This part sits on the turning face of a robot's shoulder joint and lets the next arm link be screwed on from outside. Depths run outward from the seam between the two links. The reducer's output ends at 11 mm, is 46.96 across and has twelve M4 threads on a 36 mm circle. Its fixed nose, 55 across, reaches to 8. The link slides over from outside. Its bore is 72 mm, narrows to 71.4 between 7.75 and 11.5, and ends there on a shoulder. Twelve countersunk M2.5 × 8 screws come through it radially at 5.25. Water at the seam must not get past into the link. A wire bush of 10.8 mm passes through the middle. Torque peaks at 107 N·m, with 65 N·m of tilt. The yearly need is 100.

Two rings of screws at right angles meet in this piece, so it is a shallow cup: a web against the reducer and a thick rim inside the link. I turn it from 6061-T6, with pilot and seat in one chucking so that the link runs true, and anodise it because its rim lies on the wet side.

The web is 4 mm thick with twelve 4.5 mm holes. At peak torque each M4 screw carries 107 / 0.018 / 12 = 495 N, and the tilt pulls the worst one with 4 × 65 / 0.036 / 12 = 602 N. The rim is 71.96 outside and 56 inside, which clears the fixed nose by 0.5 mm and leaves 8 mm of depth for the M2.5 threads. Each of those screws carries 248 N from the torque. The tilt adds up to 4 × 65 / 0.072 / 12 = 301 N along the axis, which makes 390 N in all.

Past the screws the rim drops to 71.3 and has a groove with a 69 mm floor. A 1.5 mm O-ring there is squeezed 20% in the link's 71.4 bore, behind the screw holes. Water can also pass between the rim and the nose, and under the web to its holes, so I bed the web on the reducer's face in flange sealant. The top slopes in to 49 mm, and an 11 mm hole takes the bush.

The model, in OpenSCAD:

```openscad
// Output hub L.
// Lets a roll joint's next link be screwed on from the side.

$fn = 96;
turned_fn = 192;
eps = 0.01;

BREAK = 0.3;  // turned edges, and the lead-in of every seat
SLIP = 0.04;  // a pilot is this much under its bore

seat = 72;  // the link's bore
nose = 55;
output = 47;
output_circle = 36;
output_clear = 4.5;  // for M4
screws = 12;  // in each radial row
output_screws = 12;
cord = 1.5;  // of the O-rings in the seats
radial_screw = 2.5;
radial_z = 5;
face = 11;  // the reducer's output flange stands this far past the seam
row_turn = 0.5;  // the radial screws begin this far round, in steps

SEAM = 0.5;  // gap between two links; what gets in ends at the output bearing's seal, at the O-rings and at the sealant under the web
O_RING_SQUEEZE = 0.2;
LAND_PLAY = 0.1;
OUTPUT_WEB = 4;
HUB_TOP = 11.5;
CABLE_HOLE = 11;

o_ring = seat - 2 * cord;
sealed = seat - 2 * cord * O_RING_SQUEEZE;  // the bore steps down to this, so that the O-ring passes the screws' holes unsqueezed
z_nose = face - 3;
web = face + OUTPUT_WEB;
land_end = HUB_TOP - 3 * cord;  // where the O-ring's land steps up to the seat

// The O-ring's groove lies next to the shoulder, past the radial screws.
groove_z0 = HUB_TOP - 3.2;
groove_z1 = HUB_TOP - 1.2;

module half_section() {
    r_seat = (seat - SLIP) / 2;
    r_land = (sealed - LAND_PLAY) / 2;
    r_nose = nose / 2 + SEAM;
    r_output = output / 2;
    r_cable = CABLE_HOLE / 2;
    z_step = z_nose + SEAM;

    difference() {
        polygon([
            // outside, upwards
            [r_seat - BREAK, SEAM],
            [r_seat, SEAM + BREAK],
            [r_seat, land_end],
            [r_land, land_end],
            [r_land, HUB_TOP - BREAK],
            [r_land - BREAK, HUB_TOP],
            [r_nose, HUB_TOP],
            [r_output + 1, web],
            // bore, downwards
            [r_cable + BREAK, web],
            [r_cable, web - BREAK],
            [r_cable, face + BREAK],
            [r_cable + BREAK, face],
            [r_output, face],
            [r_output, z_step + BREAK],
            [r_output + BREAK, z_step],
            [r_nose, z_step],
            [r_nose, SEAM + BREAK],
            [r_nose + BREAK, SEAM]
        ]);
        translate([o_ring / 2, groove_z0])
            square([5, groove_z1 - groove_z0]);
    }
}

module output_holes() {
    for (k = [0 : output_screws - 1])
        rotate([0, 0, (k + 0.5) * 360 / output_screws])
            translate([output_circle / 2, 0, face - eps])
                cylinder(d = output_clear, h = OUTPUT_WEB + 0.5 + eps);
}

// The row of screws ahead of the seam.
module radial_holes() {
    depth = (seat - nose) / 2;
    for (k = [0 : screws - 1])
        rotate([0, 0, (k + row_turn) * 360 / screws])
            translate([seat / 2 - depth - eps, 0, radial_z + SEAM / 2])
                rotate([0, 90, 0])
                    cylinder(d = radial_screw, h = depth + 0.5 + eps);
}

module output_hub() {
    difference() {
        rotate_extrude($fn = turned_fn)
            half_section();
        output_holes();
        radial_holes();
    }
}

output_hub();
```
